With the power off, an operator turns the axes of a small router by hand. This piece is the grip on the end of each drive shaft.

- Shaft: 8 mm, with a flat 0.5 deep over its last 16 mm.
- The shaft's end stands 20 to 23 mm out from the flat face behind it, a motor or a plate.
- Torque to turn: about 0.1 N m on the heaviest axis, with two fingers.
- Under power it spins with the shaft at up to 1,000 rpm, so nothing may stick out that could catch a sleeve.
- It must come off for service.

Four go on each machine, 1,600 a year.

A round body for a spinning shaft is a turned part. It comes from 6061 bar, knurled and parted, then anodised.

The rim is 28 across. At a radius of 14 mm, 0.1 N m takes 7 N of finger force, which two fingers give easily on a knurl.

The whole knob is 16 long, the same as the shaft's flat, so it ends flush with the shaft and leaves at least 4 mm to the face behind. The back 9 mm is a hub of only 18 across. It leaves room for fingertips behind the rim and carries the M4 set screw clear of the knurl. From hub surface to flat is 9 - 3.5 = 5.5 mm, so a 5 mm screw sits below the surface and cannot catch anything.

The bore is 8.02 for a sliding fit. Outer edges are broken by 0.6, the bore's two mouths by 0.5.

The part in CadQuery (millimetres):

```python
"""Knob. z = 0 is the hub's back end, 4 to 7 mm out from the face behind it; z points to the shaft's end."""

import cadquery as cq

LEAD_IN = 0.5  # chamfer at the mouth of every seat

MOTOR_SHAFT = 8
SLIP = 0.02
SET_M = 4
KNOB_D, KNOB_H, KNOB_HUB_D, KNOB_HUB_H, KNOB_EDGE = 28, 16, 18, 9, 0.6
KNOB_BORE = MOTOR_SHAFT + SLIP

KNOB_PROFILE = [(KNOB_HUB_D / 2 - KNOB_EDGE, 0), (KNOB_HUB_D / 2, KNOB_EDGE), (KNOB_HUB_D / 2, KNOB_HUB_H), (KNOB_D / 2 - KNOB_EDGE, KNOB_HUB_H),
                (KNOB_D / 2, KNOB_HUB_H + KNOB_EDGE), (KNOB_D / 2, KNOB_H - KNOB_EDGE), (KNOB_D / 2 - KNOB_EDGE, KNOB_H)]
BORE_PROFILE = [(KNOB_BORE / 2 + LEAD_IN, KNOB_H), (KNOB_BORE / 2, KNOB_H - LEAD_IN), (KNOB_BORE / 2, LEAD_IN), (KNOB_BORE / 2 + LEAD_IN, 0)]

# the rim is knurled
knob = cq.Workplane("XZ").polyline(KNOB_PROFILE + BORE_PROFILE).close().revolve(360, (0, 0, 0), (0, 1, 0))

# tapped hole for the set screw, from the hub's side into the bore
set_screw = cq.Workplane("YZ", origin=(0, 0, KNOB_HUB_H / 2)).circle(SET_M / 2).extrude(KNOB_HUB_D / 2)

result = knob.cut(set_screw)
```
